This upright carries a pipettor's head and piston drive. Datum: front face, middle of lower edge; x right, y back, z up, mm.

- Front: head block 132 wide, 40 high; M4 at x ±59, z 5.5 and 34.5; 3 mm dowels at z 20.
- Rear: lift carriage 32 wide, face y 21; M3 at x ±12.5, z 6.5 and 31.5.
- Two upright lift springs, 11 mm across, at x ±28, y 26.5, from below the part up to the top plate.
- Two 9 mm drive rails: x ±42, face y 16; five M3 each, 20 pitch about z 91.5.
- Drive plate between, z 45 to 113: 105 wide back to y 6, then a boss 64 wide to y 19.
- Top plate 107.6 x 12, top at z 155; M5 at x ±45, y 26.
- Sides: 8 mm pivot spigots, M5, at y 20, z 59.
- Bumper screws, M5, rear, x ±45, z 40; mast at y 36.
- Sensor: face y 13, M3 at x -30 and -22, z 28.
- Shoulder screw 8 mm, head 13, at x 25, y 10; head stops at z 35.

Tips push up 480 N, 43 ahead. Make 200 yearly.

Head and drive rails must line up with each other, so both seats belong on one piece, cut in one set-up. I mill it from aluminium 6061-T6, 132 x 35 x 155 mm, and anodise it.

The lower 39 mm is a solid web about 20 mm thick, which passes the load to the pivots and its moment to the carriage. Above it the middle opens into a 72 mm window between two legs. A recess 108 mm wide clears the drive plate by 1.5 mm a side.

Rails and lift carriage lie against low milled edges with 0.1 mm of play, so the screws only clamp. The carriage screws sit in counterbores 14.5 mm deep, which lets short M3 screws reach through the web.

The shoulder screw runs in an 8.5 mm hole. Its 14 mm well ends at z 35 and leaves 4 mm of metal as the stop. At the top, 12 mm side walls embrace the top plate.

The part in CadQuery (millimetres):

```python
"""Column."""

import cadquery as cq

PITCH = {2: 0.4, 2.5: 0.45, 3: 0.5, 4: 0.7, 5: 0.8, 6: 1, 8: 1.25}
CLEAR = {2: 2.4, 2.5: 2.9, 3: 3.4, 4: 4.5, 5: 5.5}
SINK = {2: 4.2, 2.5: 5, 3: 6, 4: 7.5, 5: 9}
SIDES = (-1, 1)


def pairs(x, *ys):
    """Places to the left and right of the middle."""
    return [(s * x, y) for y in ys for s in SIDES]


def row(pitch, count, middle=0):
    return [middle + pitch * (k - (count - 1) / 2) for k in range(count)]


LIFT_RAIL = dict(l=150, w=15, h=10, pitch=40, n=4, m=3, sink=4.5, top=16, gap=4, cw=32, cl=58.8, bx=25, by=25, deep=4)
DRIVE_RAIL = dict(l=95, w=9, h=6.5, pitch=20, n=5, m=3, sink=3.5, top=10, gap=2, cw=20, cl=39.9, bx=16, by=15, deep=3)
EDGE_PLAY = 0.1  # the upright rails and their carriages lie against milled edges
DOWEL_IN = 6
DOWEL_TIGHT = 2.98
DOWEL_CORE = 2.8
SEAT_DEEP = 1
LONG_TAP = 10
HEAD_W = 132
BLOCK_H = 40
UPPER_Z = 54
BOLT_X = 59
LOWER_BOLTS = pairs(BOLT_X, 5.5, BLOCK_H - 5.5)
HEAD_DOWELS = pairs(BOLT_X, 20)
STROKE = 21
COLUMN_T, COLUMN_H, COLUMN_IN, WINDOW_W, COLUMN_R = 35, 155, 108, 72, 5
LEDGE_Y, CHANNEL_Y, WEB_H, BOLT_TAP, RAIL_TAP = 16, 20, 39, 11, 7
SADDLE_Y = 21
SADDLE_Z = 19
SADDLE_SINK = 14.5
SADDLE_W, LIP_W, LIP_Y = LIFT_RAIL["cw"] + EDGE_PLAY, 40, 23
DRIVE_X, DRIVE_RAIL_Z = 42, 91.5
LEDGE_W = 2 * DRIVE_X + DRIVE_RAIL["w"] + EDGE_PLAY
DRIVE_HOLES = pairs(DRIVE_X, *row(DRIVE_RAIL["pitch"], DRIVE_RAIL["n"], DRIVE_RAIL_Z))
SADDLE_HOLES = pairs(LIFT_RAIL["by"] / 2, *row(LIFT_RAIL["bx"], 2, SADDLE_Z))
CATCH_X = 45
CATCH_Z = 40
SENSOR_X = -26
SENSOR_Z = 28
SENSOR_PITCH = 8
SENSOR_HOLES = [(x, SENSOR_Z) for x in row(SENSOR_PITCH, 2, SENSOR_X)]
NICHE_W, NICHE_Z, NICHE_DEEP, NICHE_R = 18, 22, 13, 3
TOP_T = 12
TOP_SCREWS = pairs(45, 26)
TOP_TAP = 11
STOP_AT = (25, 10)
STOP_L = 40
STOP_HOLE = 8.5
STOP_WELL = 14
STOP_Z = UPPER_Z + STROKE - STOP_L
PIN_D = 8
PIVOT_Y = 20
PIVOT_Z = 59
SPIGOT_L = 2
STUD_PLAY = 0.4
STUD_TAP = 15


def front(y):
    """Workplane on a front face, with places (x, z)."""
    return cq.Workplane("XZ", origin=(0, y, 0))


def drill(body, face, points, d, deep):
    return body.cut(face.pushPoints(points).circle(d / 2).extrude(-deep))


def core_deep(m, deep):
    return deep + 2 * PITCH[m]


def tap(body, face, points, m, deep):
    body = drill(body, face, points, m - PITCH[m], core_deep(m, deep))
    return drill(body, face, points, m, deep)


def dowel_hole(body, face, points, d, deep=DOWEL_IN):
    body = drill(body, face, points, DOWEL_CORE, deep + 2)
    return drill(body, face, points, d, deep + 1)


def counterbore(body, face, points, m, sink, through):
    body = drill(body, face, points, CLEAR[m], through)
    return drill(body, face, points, SINK[m], sink)


def box(w, y0, y1, z0, z1):
    return cq.Workplane("XY", origin=(0, y0, z0)).box(w, y1 - y0, z1 - z0, centered=(True, False, False))


column = (
    box(HEAD_W, 0, COLUMN_T, 0, COLUMN_H)
    .cut(box(WINDOW_W, CHANNEL_Y, COLUMN_T, 0, COLUMN_H))
    .union(box(LIP_W, CHANNEL_Y, LIP_Y, 0, WEB_H))
    .cut(box(SADDLE_W, SADDLE_Y, LIP_Y, 0, WEB_H))
)
for x, width, z, r, deep in ((0, COLUMN_IN, WEB_H, COLUMN_R, LEDGE_Y - SEAT_DEEP), (0, LEDGE_W, WEB_H, COLUMN_R, LEDGE_Y),
                             (0, WINDOW_W, WEB_H, COLUMN_R, COLUMN_T), (SENSOR_X, NICHE_W, NICHE_Z, NICHE_R, NICHE_DEEP)):
    pocket = front(0).center(x, z + COLUMN_H / 2).rect(width, COLUMN_H).extrude(-deep).edges("|Y").fillet(r)
    column = column.cut(pocket)
column = column.cut(box(COLUMN_IN, 0, COLUMN_T, COLUMN_H - TOP_T, COLUMN_H))

column = tap(column, front(0), LOWER_BOLTS, 4, BOLT_TAP)
column = tap(column, front(LEDGE_Y), DRIVE_HOLES, 3, RAIL_TAP)
column = dowel_hole(column, front(0), HEAD_DOWELS, DOWEL_TIGHT)
column = drill(column, front(NICHE_DEEP), SENSOR_HOLES, 3, CHANNEL_Y - NICHE_DEEP)
back = cq.Workplane(cq.Plane(origin=(0, COLUMN_T, 0), xDir=(-1, 0, 0), normal=(0, 1, 0)))
column = tap(column, back, pairs(CATCH_X, CATCH_Z), 5, LONG_TAP)
column = column.cut(cq.Workplane("XY").center(*STOP_AT).circle(STOP_HOLE / 2).extrude(WEB_H))
column = column.cut(cq.Workplane("XY").center(*STOP_AT).circle(STOP_WELL / 2).extrude(STOP_Z))
column = counterbore(column, front(0), SADDLE_HOLES, 3, SADDLE_SINK, SADDLE_Y)
column = tap(column, cq.Workplane("XY", origin=(0, 0, COLUMN_H - TOP_T)), TOP_SCREWS, 5, TOP_TAP)
for s, plane in zip(SIDES, ("ZY", "YZ")):
    stud = cq.Workplane(plane, origin=(s * HEAD_W / 2, PIVOT_Y, PIVOT_Z))
    column = tap(column, stud, [(0, 0)], 5, STUD_TAP)
    column = drill(column, stud, [(0, 0)], PIN_D, SPIGOT_L + STUD_PLAY)

result = column
```
